The last pinion of a mini servo drives the output wheel, and carries the wheel that turns it. Heights are from its own lower end.

- Runs on a fixed, ground pin of Ø1.392 mm at about 240 rpm, greased. Play on the pin becomes slop at the output.
- Output wheel: hard-anodised aluminium, 31 teeth, module 0.4, 20°, shift -0.4, thinned by 0.012 mm; 8.8 mm away, from 0 to 3.0 mm. Backlash 0.03 mm in all.
- Carried wheel: hardened steel, 1.6 mm thick, resting at 3.25 mm and pressed on from above. Its hole has this pinion's tooth form, Ø5.39 at the outside, with keys reaching in to Ø4.9.
- A bush face lies at 4.9 mm. Up to 2.95 mm, a neighbour limits the radius to 3.35 mm.
- Torque: 0.27 N m at stall.
- Yearly need: 20,000.

With 31 teeth opposite at 8.8 mm centres and module 0.4, this pinion has 13. Unshifted, 13 teeth would be undercut; +0.4 avoids that and matches the wheel. The tips come to Ø6.32, inside the 3.35 mm radius. The teeth are thinned by 0.018 mm for the rest of the backlash.

The torque puts about 100 N on the teeth (0.27 / 0.0026), and the bore turns on a hard pin, so I use 42CrMo4, hardened. The teeth are hobbed over the full 4.85 mm, which leaves 0.05 mm of end play under the bush.

Over the top 1.6 mm they are turned down to Ø5.4. What remains of them keys the carried wheel, 0.01 mm tight on the tips, and the step at 3.25 mm is its shoulder. This seat is ground after hardening, because so small an interference needs it.

The bore is Ø1.40, honed to size after hardening, for 0.008 mm of play; distortion and scale from hardening could use up so little. The end edges are chamfered by 0.1 mm.

The part in build123d (millimetres):

```python
"""Pinion 3."""

import math
from collections import namedtuple
from build123d import *

DECK = 16.5
WELL_DEPTH = 0.5
WELL_FLOOR = DECK - WELL_DEPTH
Gear = namedtuple("Gear", "teeth module shift stub backlash")
PRESSURE_ANGLE = 20
SHIFT = 0.4
PINION_3 = Gear(13, 0.4, SHIFT, 0, 0.018)
FACE_1, FACE_2, FACE_3, FACE_4 = 1.4, 1.0, 1.6, 3.0
FACE_GAP = 0.25
WHEEL_1_Z = WELL_FLOOR + FACE_GAP
WHEEL_2_Z = WHEEL_1_Z + FACE_1 + FACE_GAP
OUTPUT_Z = WHEEL_2_Z + FACE_2 + FACE_GAP
WHEEL_3_Z = OUTPUT_Z + FACE_4 + FACE_GAP
TRAIN_TOP = WHEEL_3_Z + FACE_3
SEAT_3 = 5.4
PINION_EDGE = 0.1
PINION_3_LENGTH = TRAIN_TOP - OUTPUT_Z
PIN_BORE = 1.4  # the sized bores of gears and bushes


def tip_d(gear):
    return gear.module * (gear.teeth + 2 + 2 * gear.shift - 2 * gear.stub)


def root_d(gear):
    return gear.module * (gear.teeth - 2.5 + 2 * gear.shift)


def flanks(gear, inner_d=None, outer_d=None, grow=0.0, points=3):
    """For each tooth, the points of its rising and its falling flank; one tooth stands on +x. grow: added to each face."""
    angle = math.radians(PRESSURE_ANGLE)
    pitch_r = gear.module * gear.teeth / 2
    base_r = pitch_r * math.cos(angle)
    low, high = (inner_d or root_d(gear)) / 2, (outer_d or tip_d(gear)) / 2
    thickness = gear.module * (math.pi / 2 + 2 * gear.shift * math.tan(angle)) - gear.backlash + 2 * grow

    def half_angle(r):
        roll = math.acos(min(base_r / r, 1))
        return thickness / (2 * pitch_r) + math.tan(angle) - angle - math.tan(roll) + roll

    def point(r, turn):
        return r * math.cos(turn), r * math.sin(turn)

    radii = [low + (high - low) * k / (points - 1) for k in range(points)]
    middles = [2 * math.pi * k / gear.teeth for k in range(gear.teeth)]
    return [([point(r, m - half_angle(r)) for r in radii], [point(r, m + half_angle(r)) for r in radii[::-1]]) for m in middles]


def teeth(gear, **limits):
    """The outline of a spur gear."""
    all_teeth = flanks(gear, **limits)
    with BuildSketch() as outline:
        with BuildLine():
            for (rising, falling), (following, _) in zip(all_teeth, all_teeth[1:] + all_teeth[:1]):
                ThreePointArc(*rising)
                RadiusArc(rising[-1], falling[0], -math.hypot(*rising[-1]))
                ThreePointArc(*falling)
                RadiusArc(falling[-1], following[0], -math.hypot(*falling[-1]))
        make_face()
    return outline.sketch


def turned(*points):
    """The solid that the (radius, height) points sweep about z."""
    with BuildPart() as body:
        with BuildSketch(Plane.XZ):
            Polygon(*points, align=None)
        revolve(axis=Axis.Z)
    return body.part


def pinion_profile(gear, length, bore, seat_d=None, seat=None):
    """The turned blank of a pinion; seat: the heights between which its teeth are turned down."""
    tip, edge = tip_d(gear) / 2, PINION_EDGE
    if seat is None:
        outside = [(tip - edge, 0), (tip, edge), (tip, length - edge), (tip - edge, length)]
    elif seat[0] == 0:
        outside = [(seat_d / 2 - edge, 0), (seat_d / 2, edge), (seat_d / 2, seat[1]), (tip, seat[1]), (tip, length - edge), (tip - edge, length)]
    else:
        outside = [(tip - edge, 0), (tip, edge), (tip, seat[0]), (seat_d / 2, seat[0]), (seat_d / 2, length - edge), (seat_d / 2 - edge, length)]
    return [(bore / 2, 0), *outside, (bore / 2, length)]


PINION_3_SEAT = (PINION_3_LENGTH - FACE_3, PINION_3_LENGTH)
PINION_3_BLANK = pinion_profile(PINION_3, PINION_3_LENGTH, PIN_BORE, SEAT_3, PINION_3_SEAT)
gear = PINION_3
blank = PINION_3_BLANK

with BuildPart() as part:
    add(turned(*blank))
    extrude(teeth(gear, outer_d=tip_d(gear) + 0.02), amount=blank[-1][1], mode=Mode.INTERSECT)

result = part.part
```
